This part carries a kiosk robot's electronics beneath its frame.

Datum: frame centre; heights from a level 202 mm below the rails' underside.
- Frame: long rails' outer faces at y ±130, M4 nuts at x −220, 0, 220, height 211. The short rails' undersides rest on bearers 552 mm apart.
- On the floor: a board on six M3 points (x ±60 and 0; y −77 and 13), four drivers (M3 at ±54 from x ±95 and ±212, y 92), cable clamps (M3) at (−165, −18) and (143, −18).
- On the rear wall: drivers at x −127 and 213, height 145, a rail on two M3 at x ±45, height 148, and sockets of 20, 16 and 16 mm at x −34, 0, 32, height 56.
- In front: two covers, 258 × 168 mm, centred at x ±133, height 100, M3 at ±122 and ±70.
- About 3 kg of contents, which give off heat. Spilt drink may get in and must not collect.
- 40 a year.

The load is only about 30 N, so sheet is enough: 2 mm 5052 aluminium, laser cut flat, bent four times and powder coated. It needs no forming tool.

The two long flanges rise to 218 mm and lap the outside of the rails, where six M4 screws hold them. The end flanges stop at 201 mm, 1 mm below the short rails, so those can rest on the bearers. Outside, the tray is 548 mm wide and passes between the bearers with 2 mm each side.

Seats of 4.2 mm take self-clinching standoffs and nuts, so the thin sheet needs no threads. The standoffs keep the electrics off the floor, and eight 8 mm drains empty it.

Five drivers sit 4 mm nearer the middle than the brief places them: one on the rear wall at x 209, and the four on the floor at ±91 and ±208. At x 213 the rear driver's outer seat would lie 3 mm from the flange's edge, where a standoff needs about 6 mm, and would burst out; here it has 7 mm. At ±212 the outer seats in the floor would end 1.9 mm from the bend, which would pull them oval; here they end 5.9 mm from it. The two floor drivers on each side lie only 1 mm apart, so both move. The designer of the electrical layout is asked to move these five drivers by the same 4 mm.

Each end has 22 slots of 60 × 5 mm, about 65 cm² of opening, to let heat out. The bearers may be at most 47 mm deep: deeper ones, 2 mm from the ends, begin to cover the upper slots. Two openings of 230 × 140 mm in front let hands reach the board and drivers; the covers lap them by 14 mm all round.

CAD program (build123d, mm):

```python
"""Tray. A pan with four flanges, of which the long ones are screwed to the frame; it hangs under the counter.

It is drawn about the frame's centre, with its underside on z = 0. FRAME_Y and the y of board, drivers and clamps count from a line 22 in front of that centre; tray_seats takes the 22 off.
"""

from build123d import *

DECK = 240  # top of the base plates above the tray's underside
ARM_PITCH = 340
CLINCH_HOLE = 4.2
BASE_THICK = 8
FRAME_X = 604
FRAME_Y = (-108, 152)
RAIL = 30
FRAME_MID, FRAME_DEEP = sum(FRAME_Y) / 2, FRAME_Y[1] - FRAME_Y[0]
TRAY_SHEET, TRAY_BEND, TRAY_HIGH = 2, 2, DECK - 22  # a higher flange would meet the press brake's ram
TRAY_SCREWS, TRAY_SCREW_DROP = (-220, 0, 220), 6  # along the long rails, and below their middle
TRAY_WIDE = FRAME_X - 2 * RAIL  # it sinks between the counter's two bearers, on which the short rails come to rest
TRAY_VENTS, VENT_SIZE = [(14 * k, z) for k in range(-5, 6) for z in (50, 125)], (60, 5)  # in the ends, under the rails' overhang
TRAY_DRAINS, DRAIN_D, STANDOFF = [(x, y) for x in (-235, -100, 100, 235) for y in (-105, 0)], 8, 10
DRIVER_FIXING = 54
DRIVER_X, DRIVER_Y, WALL_DRIVER = {"J2": 91, "J3": 208}, 114, ({-1: 43, 1: 39}, 145)  # two on the floor; that of J1 on the rear wall, from its arm's axis; the outer seats keep clear of edge and bends
BOARD_AT = (0, -10, STANDOFF)
BOARD_HOLES = [(x, y) for x in (-60, 60) for y in (-45, 45)] + [(0, -45), (0, 45)]
INLETS = {"Power socket": (-34, 56, 20), "Stop socket": (0, 56, 16), "Data socket": (32, 56, 16)}  # x, height, hole
DIN_Z = 148
DIN_SCREWS = [(-45, 0), (45, 0)]
CLAMP_AT = (154, 4)
CLAMP_REACH = 11
HATCH, HATCH_X, HATCH_Z, HATCH_LAP = (230, 140), 133, 100, 14
HATCH_SCREWS = [(u * (HATCH[0] + HATCH_LAP) / 2, v * HATCH[1] / 2) for u in (-1, 1) for v in (-1, 1)]


def rounds(points, diameter, z0, z1, mode=Mode.ADD):
    """Cylinders along z in the part that is being built."""
    with Locations(*[(p[0], p[1], (z0 + z1) / 2) for p in points]):
        Cylinder(diameter / 2, abs(z1 - z0), mode=mode)


def holes(points, diameter, z0=-200, z1=200):
    rounds(points, diameter, z0, z1, Mode.SUBTRACT)


def block(x, y, z, mode=Mode.ADD):
    """A box between two values on each axis."""
    with Locations((sum(x) / 2, sum(y) / 2, sum(z) / 2)):
        Box(abs(x[1] - x[0]), abs(y[1] - y[0]), abs(z[1] - z[0]), mode=mode)


def cross_hole(at, along, diameter, depth):
    add(Solid.make_cylinder(diameter / 2, depth, Plane(at, z_dir=along)), mode=Mode.SUBTRACT)


def discs(points, radius, mode=Mode.ADD):
    with Locations(*[p[:2] for p in points]):
        Circle(radius, mode=mode)


HATCHES = [Plane((x, -FRAME_DEEP / 2 - TRAY_SHEET, HATCH_Z), x_dir=(1, 0, 0), z_dir=(0, -1, 0)) for x in (-HATCH_X, HATCH_X)]
REAR_WALL = Pos(0, FRAME_Y[1], 0) * Rot(90, 0, 0)  # its inner face: x to the right, y upward
DIN_PLACE = REAR_WALL * Pos(0, DIN_Z)
RAIL_Z = DECK - BASE_THICK - RAIL / 2
TRAY_END, TRAY_SCREW_Z = RAIL_Z - RAIL / 2 - 1, RAIL_Z - TRAY_SCREW_DROP


def driver_place(side, joint):
    if joint == "J1":
        return REAR_WALL * Pos(side * ARM_PITCH / 2 + WALL_DRIVER[0][side], WALL_DRIVER[1], STANDOFF - TRAY_SHEET)
    return Pos(side * DRIVER_X[joint], DRIVER_Y, STANDOFF)


def clamp_place(side):
    return Pos(side * CLAMP_AT[0] - CLAMP_REACH, CLAMP_AT[1], STANDOFF) * Rot(0, 0, 90)


DRIVER_PLACES = {(side, joint): driver_place(side, joint) for side in (-1, 1) for joint in ("J1", "J2", "J3")}
DRIVER_FEET = {wall: [at * Pos(x, 0) for (_, joint), at in DRIVER_PLACES.items() if (joint == "J1") == wall for x in (-DRIVER_FIXING, DRIVER_FIXING)] for wall in (False, True)}
FLOOR_STANDOFFS = [*(Pos(*BOARD_AT) * Pos(*at) for at in BOARD_HOLES), *DRIVER_FEET[False], clamp_place(-1), clamp_place(1)]


def tray_seats():
    """Place on the outside and way in of each hole for a standoff, and for the clinch nuts of the top-hat rail."""
    outside = [at * Pos(0, 0, -STANDOFF) for at in FLOOR_STANDOFFS + DRIVER_FEET[True]] + [DIN_PLACE * Pos(*at, -TRAY_SHEET) for at in DIN_SCREWS]
    return [(at.position - Vector(0, FRAME_MID, 0), Plane(at).z_dir) for at in outside]


t, r, wide, deep = TRAY_SHEET, TRAY_BEND, TRAY_WIDE / 2, FRAME_DEEP / 2
with BuildPart() as part:
    block((r - wide, wide - r), (r - deep, deep - r), (0, t))
    for turn, out, half, high in ((0, wide, deep, TRAY_END), (90, deep, wide, TRAY_HIGH), (180, wide, deep, TRAY_END), (270, deep, wide, TRAY_HIGH)):
        with BuildSketch(Plane.XZ.rotated((0, 0, turn))):
            with BuildLine():
                RadiusArc((out - r, 0), (out + t, r + t), -r - t)
                Polyline((out + t, r + t), (out + t, high), (out, high), (out, r + t))
                RadiusArc((out, r + t), (out - r, t), r)
                Line((out - r, t), (out - r, 0))
            make_face()
        extrude(amount=half - r, both=True)
    with BuildSketch(Plane.YZ):
        with Locations(*TRAY_VENTS):
            SlotOverall(*VENT_SIZE, rotation=90)
    extrude(amount=wide + t, both=True, mode=Mode.SUBTRACT)
    with BuildSketch(Plane.XZ):
        discs([(x, TRAY_SCREW_Z) for x in TRAY_SCREWS], 2.5)
    extrude(amount=deep + t, both=True, mode=Mode.SUBTRACT)
    for hatch in HATCHES:
        with BuildSketch(hatch):
            RectangleRounded(*HATCH, 10)
            discs(HATCH_SCREWS, CLINCH_HOLE / 2)
        extrude(amount=-t, mode=Mode.SUBTRACT)
    for x, z, diameter in INLETS.values():
        cross_hole((x, 0, z), (0, 1, 0), diameter + 0.4, deep + t)
    holes(TRAY_DRAINS, DRAIN_D, 0, t)
    add([Solid.make_cylinder(CLINCH_HOLE / 2, t, Plane(at, z_dir=along)) for at, along in tray_seats()], mode=Mode.SUBTRACT)

result = part.part
```
